- Visible upper body of a robot vacuum; 200,000 a year. Datum: robot centre on the floor, mm, front −y, up z.
- Chassis: rim z 17.5, radius 139, or 131 behind the bumper. 2.9 screws rise through towers ending at z 48, at (±60, −99), (±112, −8), (±52, 101).
- Bin: 116 wide, y −45.5 to 86, underside z 23.5, or 37 behind y 4. Spout 73 × 10 at y −28, 52 seal at y 55. Lifted out by hand; spilled dust must stay out of the works.
- Lid: radius 118.2, front edge y −74.2, top z 67, rim down to z 62.7. 3 mm hinge bars at x ±61, y −79.2, z 63.6. Opened, it pushes up 23 N at each x ±90.8, y −58. Catch at y 106.
- Bumper: slides 3 back; tongues x ±45, end hooks x ±125.
- Button 18 at (0, −74.7); socket at (13.8, −69.4); rear grille 74 wide.

This is the face of the product and also the frame for bin, lid and bumper, so one ABS moulding from a polished cavity does it all. Skirt and deck are about 2 mm thick, and the skirt leans in 0.6 degrees to leave the mould.

The bin lies in a pocket with 1.6 mm walls, whose floor is open only for the spout and the seal, so most spilled dust stays in it. It has 0.6 mm of play on each side, a 45 degree lead-in and two 42 mm scoops for the fingers.

The hinge seats take the lid's bars from above and in front; the chassis closes them from below and behind. Where the open lid pushes up, pads thicken the stop to 2.8 mm. The catch's slot opens in a 30 degree funnel, because the tab swings in on an arc.

Six bosses of 6.2 mm take the screws. The front two stand under the visible deck with walls as thick as the deck, 2 mm. With plain feet, the largest ball that fits into the plastic where they meet is (1.03² + 2²) / 2 = 2.5 mm, 1.03 being half the boss's wall, and the polished face shows sink marks. So their holes run 0.7 mm into the deck, and a groove 0.7 mm deep and 1.5 mm wide goes round each foot on the underside. That leaves 1.3 mm of deck there and a ball of (1.03² + 1.3²) / 1.3 = 2.1 mm, close to the deck's own 2 mm. Notches in the skirt let the bumper's tongues and hooks slide.

The part in CadQuery (millimetres):

```python
"""Top shell."""

from math import radians, sqrt, tan
import cadquery as cq

SIDES = (1, -1)
AHEAD = cq.Plane(origin=(0, 0, 0), xDir=(0, -1, 0), normal=(-1, 0, 0))
WALL, THIN, DRAFT = 2.0, 1.5, 0.6
R, FRONT_R = 139.0, 131.0
SEAM = 17.5
TOP = 67.0
CUTTER_TOP = TOP + 1
DECK_R, VALLEY_R, VALLEY_Z, CREST_R = 121.4, 128.8, 63.8, 137.2
STEP_R, LEDGE_Z, STEP_BLEND = 124.0, 61.6, 8.0
END_ANGLE = 21.0
TOWERS = [(s * x, y) for x, y in ((60, -99), (112, -8), (52, 101)) for s in SIDES]  # shell screws
TOWER_TOP = 48.0
FOOT_RELIEF, FOOT_GROOVE = 0.7, 1.5  # depth and width of the groove round a boss's foot under the visible deck
LID_R, LID_FRONT, LID_CORNER, LID_GAP = 118.2, -74.2, 15.0, 0.6
NOTCH_W, NOTCH_DEPTH, NOTCH_CORNER, NOTCH_LIP = 70.6, 15.3, 14.0, 1.2
SEAT_Z = 62.7
FINGER_W = 19.0
FINGER_R = 125.6
HINGE_X, HINGE_W = 61.0, 16.0
HINGE_Y, HINGE_Z = LID_FRONT - 5, 63.6
ARM_OUT = 8.4
BAR_D = 3.0
CHEEK = 4.0
HINGE_ROOF = 65.7
FORK_W = HINGE_W - 2 * CHEEK
BAR_SEAT = BAR_D / 2 + 0.1
HINGE_POSTS = [(s * HINGE_X, HINGE_Y) for s in SIDES]
STAY_X = 90.8
STAY_T = 2.4
STAY_IN = 24.0
STAY_OUT = 32.0
TOE_R, TOE_Z, THREAD_IN = 19.0, 61.7, 6.6  # a stay's toe, the face that stops it, and the lid's move as it is hung in
CATCH_Y = 106.0
CATCH_W = 7.0
CATCH_T = 1.2
CATCH_Z = 50.5
CATCH_LEAD, CATCH_LEAD_ANGLE = 1.1, 30.0  # the funnel at the mouth of its slot
BUMPER_TRAVEL = 3.0
TONGUE_X = 45.0
TONGUE_TOP = 24.0
HEAD_Y = -116.7
HEAD_W = 7.0
KEEPER_X, BAYONET = 1.8, 2.0  # the shell's rib beside a tongue, and the sideways move that hooks the head behind it
CLAW_X = 124.9
CLAW_Y = -16.0
CLAW_T = 2.4
CLAW_WAY = 31.0
BUTTON_Y = -74.7
BUTTON_D = 18.0
COLLAR_Z = 63.4
SOCKET_AT, SOCKET_HOLE, SOCKET_LAND = (13.8, -69.4), 5.0, 0.9
INLET_W = 70.0
INLET_REAR = -24.5
INLET_DEEP = 7.0
INLET_END = 5.0
FAN_Y = 55.0
SEAL_D = 52.0
GRILLE_W = 74.0
GRILLE_TOP = 33.0
GRILLE_TAPER = 8.0
BIN_W, BIN_Y, BIN_STEP_Y, BIN_CORNER = 116.0, (-45.5, 86.0), 4.0, 12.0
BIN_LOW = 23.5
BIN_SHELF = 37.0
BIN_DRAFT = 1.0
BIN_PLAY = 0.6
BIN_LEAD = 2.0
POCKET_LOW, POCKET_WALL, SCOOP_Z = BIN_LOW - 0.3, 1.6, 45.0  # the shell's pocket for the bin
SCOOP_Y = -12.0
SCOOP_D = 42.0


def lean(height, angle=DRAFT):
    """How far a drafted wall draws in over its height."""
    return height * tan(radians(angle))


def span(x0, x1, y0, y1, r=0.0):
    """A rectangle, with round corners if r is given."""
    sketch = cq.Sketch().push([((x0 + x1) / 2, (y0 + y1) / 2)]).rect(abs(x1 - x0), abs(y1 - y0)).reset()
    return sketch.vertices().fillet(r).reset() if r else sketch


def drafted(sketch, z0, z1, angle=DRAFT):
    """Extrudes a sketch from z0 to z1, drawn in toward z1."""
    return cq.Workplane("XY", origin=(0, 0, z0)).placeSketch(sketch).extrude(z1 - z0, taper=angle)


def boss(d, z0, z1, at=((0, 0),), angle=DRAFT):
    """Round bosses of diameter d at z0, drawn in toward z1."""
    h = abs(z1 - z0)
    return cq.Workplane("XY").newObject(
        [
            cq.Solid.makeCone(d / 2, d / 2 - lean(h, angle), h, cq.Vector(x, y, z0), cq.Vector(0, 0, z1 - z0))
            for x, y in at
        ]
    )


def pilot(z0, z1, at, d):
    """Cored holes for tapping screws, of diameter d half way down."""
    return boss(d + lean(abs(z1 - z0)), z0, z1, at)


def turned(points):
    """Revolves an outline of (radius, z) about z."""
    return cq.Workplane(AHEAD).polyline(points).close().revolve(360, (0, 0, 0), (0, 1, 0))


def end_y(x):
    return (abs(x) - R) * tan(radians(END_ANGLE))


def ahead(shift):
    """What lies ahead of the slanted side gaps."""
    far, near = R + 12, 80
    points = [(x, end_y(x) + shift) for x in (far, near, -near, -far)] + [(-far, -far), (far, -far)]
    return cq.Sketch().polygon(points + points[:1])


def front_band(r, shift, blend):
    """What lies outside radius r and ahead of the slanted side gaps."""
    return ahead(shift).circle(r, mode="s").reset().vertices(">>X[1] or >>X[2]").fillet(blend).reset()


def front_cutter(r, shift):
    """Clears the front outside a drafted wall of radius r at the seam."""
    return drafted(ahead(shift), CUTTER_TOP, SEAM - 1).cut(boss(2 * (r + lean(1)), SEAM - 1, CUTTER_TOP))


def lid_outline(grow=0.0):
    front = LID_FRONT - grow
    return (
        cq.Sketch()
        .push([cq.Location((0, 0, 0), (0, 0, 1), -90)])
        .circle(LID_R + grow)
        .push([(0, front - R / 2)])
        .rect(2 * R, R, mode="s")
        .reset()
        .vertices("<Y")
        .fillet(LID_CORNER + grow)
        .reset()
        .push([(0, front)])
        .rect(NOTCH_W - 2 * grow, 2 * NOTCH_DEPTH, mode="s")
        .reset()
        .vertices("<Y and (>>X[2] or >>X[3])")
        .fillet(NOTCH_LIP + grow)
        .reset()
        .vertices(">Y")
        .fillet(NOTCH_CORNER - grow)
        .reset()
    )


def inlet_outline(grow=0.0):
    """The suction slot: straight behind, bowed in front."""
    x, rear = INLET_W / 2 + grow, INLET_REAR + grow
    ends = INLET_REAR - INLET_END - grow
    slot = (
        cq.Workplane("XY")
        .moveTo(x, ends)
        .lineTo(x, rear)
        .lineTo(-x, rear)
        .lineTo(-x, ends)
        .threePointArc((0, INLET_REAR - INLET_DEEP - grow), (x, ends))
        .close()
    )
    return cq.Sketch().face(slot.val()).vertices().fillet(2 + grow).reset()


def bin_outline(grow=0.0):
    return span(-BIN_W / 2 - grow, BIN_W / 2 + grow, BIN_Y[0] - grow, BIN_Y[1] + grow, BIN_CORNER + grow)


def shell_skin():
    shift = lean(CUTTER_TOP - SEAM)
    return (
        turned([(0, SEAM), (R, SEAM), (R - lean(TOP - SEAM), TOP), (CREST_R, TOP), (VALLEY_R, VALLEY_Z), (DECK_R, TOP), (0, TOP)])
        .edges(cq.selectors.RadiusNthSelector(-2))
        .fillet(1)
        .cut(front_cutter(FRONT_R, shift))
        .cut(drafted(front_band(STEP_R, shift, STEP_BLEND), CUTTER_TOP, LEDGE_Z))
    )


def shell_room():
    inside, shift = R - WALL, lean(CUTTER_TOP - SEAM) + 1.07 * WALL
    return (
        turned([(0, SEAM), (inside, SEAM), (inside - lean(TOP - 2.4 - SEAM), TOP - 2.4), (VALLEY_R, VALLEY_Z - 2.1), (DECK_R + 0.3, TOP - WALL), (0, TOP - WALL)])
        .cut(front_cutter(FRONT_R - WALL, shift))
        .cut(drafted(front_band(STEP_R - 1.7, shift, STEP_BLEND + WALL), CUTTER_TOP, LEDGE_Z - WALL))
        .cut(drafted(lid_outline(LID_GAP + 1.7), CUTTER_TOP, SEAT_Z - WALL))
        .cut(drafted(span(-FINGER_W / 2 - 1.8, FINGER_W / 2 + 1.8, LID_R - 5, VALLEY_R - 1.5), CUTTER_TOP, SEAT_Z - WALL))
    )


def finger_recess():
    return turned(
        [(LID_R - 3, SEAT_Z), (FINGER_R, SEAT_Z), (VALLEY_R, VALLEY_Z), (VALLEY_R, CUTTER_TOP), (LID_R - 3, CUTTER_TOP)]
    ).intersect(drafted(span(-FINGER_W / 2, FINGER_W / 2, 0, R), CUTTER_TOP, SEAT_Z - 1, 1))


def bin_pocket(wall, top):
    """The room for the bin and two finger scoops, or with a wall what lies round it."""
    low = POCKET_LOW - wall
    return (
        drafted(bin_outline(BIN_PLAY + wall), top, low, BIN_DRAFT)
        .cut(drafted(span(-R, R, BIN_STEP_Y + BIN_PLAY + wall, R), low - 1, BIN_SHELF - wall, 2))
        .union(boss(SCOOP_D + 2 * wall, top, SCOOP_Z - wall, [(s * BIN_W / 2, SCOOP_Y) for s in SIDES], 3))
    )


def catch_slot(grow=0.0):
    half = CATCH_W / 2 + 0.5 + grow
    return span(-half, half, CATCH_Y - CATCH_T - 2, CATCH_Y + 0.3 + grow)


def stay_slot(x):
    return drafted(span(x - STAY_T / 2 - 0.6, x + STAY_T / 2 + 0.6, HINGE_Y + STAY_IN - 0.6, HINGE_Y + STAY_OUT + THREAD_IN + 1), SEAT_Z - WALL, TOP - WALL, 1)


def shell_outside():
    return shell_skin().cut(drafted(lid_outline(LID_GAP), CUTTER_TOP, SEAT_Z)).cut(finger_recess())


def make_top_shell():
    button, roof = [(0, BUTTON_Y)], TOP - WALL
    shell = shell_outside().cut(shell_room())
    # Button and charging socket
    shell = (
        shell.union(boss(BUTTON_D + 3.8, roof, COLLAR_Z, button))
        .cut(boss(BUTTON_D + 0.8, TOP, COLLAR_Z, button, 1))
        .cut(boss(BUTTON_D + 2, TOP, TOP - 0.8, button, 45))
        .cut(boss(SOCKET_HOLE, TOP, roof, [SOCKET_AT], 1))
        .cut(boss(SOCKET_HOLE + 1.2, roof, TOP - SOCKET_LAND, [SOCKET_AT], 1))
    )
    # Closed pocket for the bin, with a lead-in and the ports for its spout and its seal
    shell = (
        shell.union(bin_pocket(POCKET_WALL, SEAT_Z - 1))
        .cut(bin_pocket(0, SEAT_Z))
        .cut(drafted(bin_outline(BIN_PLAY + BIN_LEAD), SEAT_Z, SEAT_Z - BIN_LEAD - 0.2, 45))
        .cut(drafted(inlet_outline(THIN + 1.4), POCKET_LOW, POCKET_LOW - POCKET_WALL, 20))
        .cut(boss(SEAL_D + 3, BIN_SHELF, BIN_SHELF - POCKET_WALL, [(0, FAN_Y)], 3))
    )
    # Hinge slots, and the seats that take the bars from above and in front
    for x, y in HINGE_POSTS:
        left, right = x - HINGE_W / 2 - 0.4, x + HINGE_W / 2 + 0.4
        shell = (
            shell.cut(drafted(span(left, right, y - 3.2, y + ARM_OUT + THREAD_IN + 0.6), SEAT_Z - WALL - 0.1, HINGE_ROOF, 1))
            .union(drafted(span(x - FORK_W / 2 + 0.2, x + FORK_W / 2 - 0.2, y - 3.4, y + 1), HINGE_ROOF, HINGE_Z + BAR_SEAT, 1))
            .union(drafted(span(x - FORK_W / 2 + 0.25, x + FORK_W / 2 - 0.25, y - 3.35, y - BAR_SEAT + 0.03), HINGE_ROOF, HINGE_Z - BAR_SEAT + 0.3, 1))
        )
    # Slots for the lid's stays, and the pads that stop their toes
    for x in (s * STAY_X for s in SIDES):
        shell = (
            shell.union(drafted(span(x - 5, x + 5, HINGE_Y + TOE_R - 4, HINGE_Y + STAY_IN + 3, 1), SEAT_Z, roof - 0.5, 3))
            .cut(drafted(span(x - STAY_T / 2 - 0.7, x + STAY_T / 2 + 0.7, HINGE_Y + TOE_R - 1, HINGE_Y + STAY_IN), SEAT_Z - WALL, TOE_Z, 3))
            .cut(stay_slot(x))
        )
    # Keeper of the lid's catch, with a funnel that takes the tab as it swings in
    shell = (
        shell.union(drafted(span(-CATCH_W / 2 - 2, CATCH_W / 2 + 2, CATCH_Y + 0.15, CATCH_Y + 2), SEAT_Z - 1, CATCH_Z))
        .cut(drafted(catch_slot(), SEAT_Z, CATCH_Z, 1))
        .cut(drafted(catch_slot(CATCH_LEAD), SEAT_Z, SEAT_Z - WALL - 0.5, CATCH_LEAD_ANGLE))
    )
    # Screw bosses, and the notch for the grille
    for x, y in TOWERS:
        under = roof if y < LID_FRONT else SEAT_Z - WALL
        if y < LID_FRONT:  # groove and deeper hole keep sink marks off the polished deck
            shell = shell.cut(boss(6.2 + 2 * FOOT_GROOVE, under, under + FOOT_RELIEF, [(x, y)]))
            under += FOOT_RELIEF
        shell = shell.union(boss(6.2, under, TOWER_TOP, [(x, y)])).cut(pilot(TOWER_TOP, under, [(x, y)], 2.25))
    shell = shell.cut(drafted(span(-GRILLE_W / 2, GRILLE_W / 2, R - 12, R + 4), SEAM, GRILLE_TOP, GRILLE_TAPER))
    # Notches for the bumper's tongues and claws, and the keepers that hold its heads
    for s in SIDES:
        x, spread = s * TONGUE_X, lean(LEDGE_Z - 1 - TONGUE_TOP)
        wall = -sqrt((FRONT_R - WALL + 0.3) ** 2 - (x + KEEPER_X + 1) ** 2)
        shell = (
            shell.cut(drafted(span(x - HEAD_W / 2 - BAYONET - 0.6, x + KEEPER_X + 0.1, HEAD_Y - 11, HEAD_Y), SEAM, TONGUE_TOP + 0.3, 2))
            .union(drafted(span(x + KEEPER_X - spread + 0.2, x + KEEPER_X + 2 + spread, wall - spread, HEAD_Y - 0.1 + spread), LEDGE_Z - 1, SEAM))
            .cut(drafted(span(s * (CLAW_X - 9), s * R, CLAW_Y - CLAW_WAY, CLAW_Y + CLAW_T / 2 + BUMPER_TRAVEL + 0.8), SEAM, TONGUE_TOP + 0.3, 2))
        )
    return shell


result = make_top_shell()
```
